- Job: insulates the steel cover of a power supply from the mains parts below, and steers the cooling air. One per unit.
- Datum: outer lower corner of the case at the fan end; x along, y across (0 to 100), z up.
- Cover: underside at z 39.74, free and flat from x 32 to 209.
- Mains parts on the circuit board: x 33 to 157, where the main transformer ends; its middle is at x 140. The tallest is a heat sink at y 73 to 95, top z 38.4. Before x 102 and below y 28, nothing live passes z 33.
- Side insulation: inner faces y 3.5 and 96.5, top z 39.0.
- Air flows toward x = 0 and should pass the heat sink. An empty lane lets it escape: at x 98, between the side insulation and a capacitor at y 27, above a circuit board at z 6.6.
- Air up to 55 °C; flame-retardant.

Only 1.4 mm separates the heat sink from the cover, so the insulation has to be thin. A 0.5 film of flame-retardant polycarbonate leaves 0.9. It is self-adhesive, which needs no holes in the cover, and is cut on a steel-rule die.

It runs from x 32 to 160, 3 past the main transformer, the last mains part, and from y 2 to 98, over the tops of the side insulation.

The same film makes the baffle. A flap 20.5 wide folds down at x 98 and ends 2 above the board. It leaves 1 mm to the side insulation and 2 to the capacitor, so it closes most of the lane without touching anything.

The price is a bare corner of cover in front of the flap, out to y 28. Parts there stay more than 6 mm below the steel, so I accept it.

The model, in FreeCAD:

```python
"""Top liner. Film under the cover, over the mains side; its flap shuts the empty lane, so that the air goes along the fins."""

import math

import FreeCAD as App
import Part
from FreeCAD import Vector

W = 100
H = 40.5
T = 0.76
WALL_H = H - T
BOARD_T = 1.6
POST_H = 5
DECK = POST_H + BOARD_T
LINER_T = 0.5
LINER_R = 1
ROOF_X, ROOF_Y, ROOF_Z = (32, 160), (2, W - 2), WALL_H - LINER_T
BAFFLE_X, BAFFLE_Y, BAFFLE_Z, BAFFLE_SLIT = 98, (4.5, 25), DECK + 2, 3


def angle(plane, long, high, t, r):
    """Section of a bent strip: its outer corner lies at the plane's origin, its legs along the plane's x and y."""
    c = r + t
    outer = c - c * math.sqrt(0.5)
    inner = c - r * math.sqrt(0.5)
    leg_out = Part.makePolygon([Vector(t, high, 0), Vector(0, high, 0), Vector(0, c, 0)])
    bend_out = Part.Arc(Vector(0, c, 0), Vector(outer, outer, 0), Vector(c, 0, 0)).toShape()
    leg_in = Part.makePolygon([Vector(c, 0, 0), Vector(long, 0, 0), Vector(long, t, 0), Vector(c, t, 0)])
    bend_in = Part.Arc(Vector(c, t, 0), Vector(inner, inner, 0), Vector(t, c, 0)).toShape()
    close = Part.LineSegment(Vector(t, c, 0), Vector(t, high, 0)).toShape()
    section = Part.Face(Part.Wire(leg_out.Edges + [bend_out] + leg_in.Edges + [bend_in, close]))
    section.Placement = plane
    return section


def hanging(x, y, z):
    """A plane with x along the case and y downward."""
    return App.Placement(Vector(x, y, z), App.Rotation(Vector(1, 0, 0), -90))


root = BAFFLE_X + LINER_R + LINER_T
roof = Part.makeBox(
    ROOF_X[1] - ROOF_X[0], ROOF_Y[1] - ROOF_Y[0], LINER_T, Vector(ROOF_X[0], ROOF_Y[0], ROOF_Z)
)
notch = Part.makeBox(root + BAFFLE_SLIT, BAFFLE_Y[1] + BAFFLE_SLIT, H)
flap = angle(
    hanging(BAFFLE_X, BAFFLE_Y[0], WALL_H), root + BAFFLE_SLIT - BAFFLE_X, WALL_H - BAFFLE_Z, LINER_T, LINER_R
).extrude(Vector(0, BAFFLE_Y[1] - BAFFLE_Y[0], 0))

result = roof.cut(notch).fuse(flap).removeSplitter()
Part.show(result)
```
